Design the body that holds the bristles of a rotating brush for solar glass. Its underside runs 68 mm above the glass.

It hangs under an aluminium cross with four arms. Each arm has two 6.6 mm holes for M6 screws at a radius of 209 mm, 5° either side of the arm's middle. The bristles come as nylon tufts for 6 mm holes, each driven in 8 mm deep on a staple.

A second brush turns beside it, with its axis 544 mm away. The bodies must never touch, yet the bristle tips should all but meet on the glass. The brush carries 100 N and is driven with up to 16.1 N m. It is always wet, and can get 35 K warmer than when it was assembled. Nothing hard may come nearer to the glass than 50 mm. 80 a year.

HDPE holds stapled tufts and takes up hardly any water. I mill the ring from 12 mm plate, so at least 3.5 mm stays above the 8 mm holes. At 510 mm outside it keeps 34 mm from its neighbour.

Upright tufts would leave a lane about 32 mm wide. The holes of the two outer rows therefore lean out by 12° and 6°, and the tips reach 542 mm across. Five rows hold 392 tufts; eight places in the middle row go to the fixings.

Heat is the other problem. Against aluminium the ring grows 35 x 157 millionths x 209 = 1.15 mm at the screws, and could warp if held fast. So it hangs on sleeve nuts in radial slots, 9.3 mm wide with 4 mm of travel. Recesses 0.3 mm deep under the nuts' heads leave it free to slide when the screws are tight. The heads stand about 66 mm over the glass.

CAD program (CadQuery, mm):

```python
"""Brush ring."""

import math
import cadquery as cq

RING_OD, RING_ID, RING_T = 510, 320, 12
TUFT_D, TUFT_DEPTH = 6, 8  # tuft holes
TUFT_ROWS = [(247, 96, 12), (228, 96, 6), (209, 72, 0), (190, 72, 0), (171, 64, 0)]  # radius, tufts, outward lean of holes and tufts
INSERT_R, INSERT_ANGLE = TUFT_ROWS[2][0], 5  # two sleeve nuts under each spoke take the places of two tufts
INSERT_D = 9
INSERT_HEAD_D = 17
INSERT_PLAY, INSERT_TRAVEL = 0.3, 4  # the ring floats on them in radial slots: 35 K of sun moves it 1.2 outward on the cross
SPOKES = 4


def polar(radius, angle):
    return radius * math.cos(math.radians(angle)), radius * math.sin(math.radians(angle))


INSERT_ANGLES = [360 / SPOKES * k + side * INSERT_ANGLE for k in range(SPOKES) for side in (-1, 1)]
INSERTS = [polar(INSERT_R, angle) for angle in INSERT_ANGLES]


def tuft_angles(row):
    """Where a row's tufts stand; every other row is staggered."""
    radius, count, _ = TUFT_ROWS[row]
    angles = [360 / count * (k + row % 2 / 2) for k in range(count)]
    return [a for a in angles if all(math.dist(polar(radius, a), at) > TUFT_D for at in INSERTS)]


def tuft_plane(row, angle):
    """At the mouth of a tuft's hole, with z along the hole."""
    radius, _, lean = TUFT_ROWS[row]
    return cq.Location((*polar(radius, angle), 0), (0, 0, 1), angle) * cq.Location((0, 0, 0), (0, 1, 0), -lean)


ring = cq.Workplane("XY").circle(RING_OD / 2).circle(RING_ID / 2).extrude(RING_T)

slots = [cq.Location((x, y, 0), (0, 0, 1), angle) for (x, y), angle in zip(INSERTS, INSERT_ANGLES)]
for across, deep in ((INSERT_D, RING_T), (INSERT_HEAD_D, INSERT_PLAY)):  # the slots, and the float under each nut's head
    width = across + INSERT_PLAY
    ring = ring.pushPoints(slots).slot2D(INSERT_TRAVEL + width, width).cutBlind(deep)

hole = cq.Solid.makeCylinder(TUFT_D / 2, 2 * TUFT_DEPTH, cq.Vector(0, 0, -TUFT_DEPTH))
holes = (
    cq.Workplane("XY")
    .pushPoints([tuft_plane(row, a) for row in range(len(TUFT_ROWS)) for a in tuft_angles(row)])
    .eachpoint(lambda loc: hole.moved(loc))
)

result = ring.cut(holes)
```
